Staff watch a fast robot arm through the side door of its cabinet. This is the door's window, and also part of the guard that keeps the arm in.

- The door frame leaves an opening of 394 x 807 mm. All four inner faces have a slot 8.2 mm wide and 12.2 mm deep.
- A rubber strip goes round the window's edge and fills what is left of the slot.
- The frame is closed round the window, so nothing needs to pass through it.
- Worst case: the arm's nose strikes it at mid-height with 24 J, within 40 mm of one long edge; it reaches no further. The window may bulge, but must neither shatter nor leave its slots.
- Clean laboratory, wiped with mild cleaner.
- Twenty a year.

Polycarbonate, because it bends under a blow where acrylic of the same thickness would crack. It is routed from 5 mm sheet to a plain rectangle of 414 x 827 mm with 1 mm corner radii. There are no holes, where a crack could start.

Each edge enters its slot by 10 mm. That leaves about 2.2 mm at the slot's floor and 1.6 mm on each face for the rubber.

The depth in the slot answers the blow. As a thin plate the pane gives about 60 N/mm at 40 mm from the edge, so 24 J bulges it by √(2 x 24 / 60,000) = 28 mm. Over those 40 mm that draws the edge in by √(40² + 28²) − 40 = 9 mm, just under the 10 mm held. The margin is thin, so an impact test near the edge must confirm it.

The model, in FreeCAD:

```python
"""Side door pane."""

import FreeCAD as App
import Part
from FreeCAD import Vector

PROFILE = 40
HALF = PROFILE / 2
DEPTH = 1080
HEIGHT = 1830
SPAN_Y = DEPTH - 2 * PROFILE
DECK_Z = 875
TOP_Z = HEIGHT - HALF
GLAZED_H = TOP_Z - DECK_Z - PROFILE
SILL_L = (SPAN_Y - PROFILE) / 2
HINGE_GAP = 2
LOCK_GAP = 4
END_GAP = 4
SIDE_DOOR = (SILL_L - HINGE_GAP - LOCK_GAP, GLAZED_H - 2 * END_GAP)
PANE_T = 5
PANE_IN = 10
OPENING = (SIDE_DOOR[0] - 2 * PROFILE, SIDE_DOOR[1] - 2 * PROFILE)


def flat_piece(x0, x1, y0, y1, t, r=1):
    """A cut sheet."""
    sheet = Part.makeBox(x1 - x0, y1 - y0, t, Vector(x0, y0, 0))
    corners = [e for e in sheet.Edges if abs(e.CenterOfMass.z - t / 2) < 1e-6]
    return sheet.makeFillet(r, corners)


def pane(wide, high):
    return flat_piece(-wide / 2 - PANE_IN, wide / 2 + PANE_IN, -high / 2 - PANE_IN, high / 2 + PANE_IN, PANE_T)


result = pane(*OPENING)
Part.show(result)
```
